Each rear wheel of a 40 g toy robot needs a grippy tread for table tops that holds the axle 8 mm above the floor. The plastic rim is 12.8 mm across and 2.6 mm wide, with a bead round its middle 0.4 mm high, 1.2 mm wide at the foot and 0.4 mm at the crest; the wheel arch round it is 17.2 mm across. A wheel carries up to 0.2 N. Only one of the two is driven, the other runs loose on the axle; because the drive stalls at 2.4 mN·m, a blocked robot should spin its driven wheel before that. The toy sells 200,000 a year with two such wheels.

Grip has an upper limit here. At 0.2 N and 8 mm radius, the wheel slips below 2.4 mN·m as long as friction stays under 1.5. A TPE of Shore 60 A should stay below that on table tops and still pull well. It is injection moulded like the plastic parts, with no curing.

The ring is 16 mm across and 2.6 mm wide. Its bore is 12.4 mm, 0.4 mm less than the rim, so it holds by its own stretch without glue. A groove to match the rim's bead stops it from walking off sideways.

On the rim it grows by some 0.3 mm, which still leaves over 0.4 mm to the wheel arch. The axle then stands some 0.15 mm higher than the 8 mm asked for; the front roller's tyre is stretched likewise and lifts the nose by nearly as much, so the robot stays level. The outer edges are rounded to 0.6 mm. The mould splits in the middle plane, and the soft ring is stripped off the core over the bead that forms its groove.

CAD program (FreeCAD, mm):

```python
"""Tyre. Shore 60 A; on a blocked robot it slips before the motor stalls."""

import math

import FreeCAD as App
import Part
from FreeCAD import Vector

TYRE_W = 2.6
TYRE_D = 16
RIM_D = 12.8
BEAD = 0.4
TYRE_STRETCH = 0.4
d = TYRE_D
rim_d = RIM_D
width = TYRE_W

# drawn as moulded: stretched on its rim it is some 0.3 larger
r, half = (rim_d - TYRE_STRETCH) / 2, width / 2
fillet = 0.6
x, z = d / 2 - fillet, half - fillet  # centre of the upper corner's arc
m = fillet * math.sqrt(0.5)

inside = Part.makePolygon([
    Vector(x, 0, half),
    Vector(r, 0, half),
    Vector(r, 0, 0.6),
    Vector(r + BEAD, 0, 0.2),
    Vector(r + BEAD, 0, -0.2),
    Vector(r, 0, -0.6),
    Vector(r, 0, -half),
    Vector(x, 0, -half),
])
lower = Part.Arc(Vector(x, 0, -half), Vector(x + m, 0, -z - m), Vector(d / 2, 0, -z))
tread = Part.LineSegment(Vector(d / 2, 0, -z), Vector(d / 2, 0, z))
upper = Part.Arc(Vector(d / 2, 0, z), Vector(x + m, 0, z + m), Vector(x, 0, half))
section = Part.Face(Part.Wire(inside.Edges + [lower.toShape(), tread.toShape(), upper.toShape()]))
tyre = section.revolve(Vector(0, 0, 0), Vector(0, 0, 1), 360)

result = tyre
Part.show(result)
```
